- Ties the two legs of a trolley's handle together and stops stacked boxes from leaning onto the user.
- Datum: midway between the legs, on the line joining their axes.
- Legs: upright steel tubes, 26.9 mm diameter with a 2 mm wall, axes at ±282.54 mm. They are straight for at least 50 mm above and below the datum.
- The joint to the legs is permanent and must not let water in.
- Load: 300 N, level, at mid-length.
- Used indoors on floors that are washed; hands will touch it.
- 1,500 a year.

Treated as freely supported, the bar sees 300 x 0.565 / 4 = 42 Nm. The legs' own tube size, 26.9 x 2 mm in S355, has a modulus of 907 mm³ and so carries this at 47 MPa. It also means one tube size in stock for the whole handle.

The tube is sawn to 549 mm, and each end is coped with a 27 mm cutter, so it fits closely round the leg for welding. The ends stop 8 mm short of the legs' axes. Run any further round the leg, the cope would end in thin points that burn away under the torch.

With both ends welded shut, the hot air needs a way out. A 5 mm vent in the underside at mid-length provides it and drains any water. A level load causes little bending stress at that spot.

The model, in CadQuery:

```python
"""Crossbar."""

import cadquery as cq

WIDTH = 600
VENT_D = 5
SOCKET_D = 34.925
HANDLE_D, HANDLE_WALL = 26.9, 2  # 3/4 inch pipe size
COPE_D, CROSSBAR_SETBACK = 27, 8  # the cope's blunt tips stand back from the leg's axis
SOCKET_Y = (WIDTH - SOCKET_D) / 2
CROSSBAR_L = 2 * (SOCKET_Y - CROSSBAR_SETBACK)

bar = (
    cq.Workplane("YZ")
    .circle(HANDLE_D / 2)
    .circle(HANDLE_D / 2 - HANDLE_WALL)
    .extrude(CROSSBAR_L / 2, both=True)
)
copes = (
    cq.Workplane("XY")
    .pushPoints([(-SOCKET_Y, 0), (SOCKET_Y, 0)])
    .circle(COPE_D / 2)
    .extrude(HANDLE_D, both=True)
)
vent = cq.Workplane("XY").circle(VENT_D / 2).extrude(-HANDLE_D)

result = bar.cut(copes).cut(vent)
```
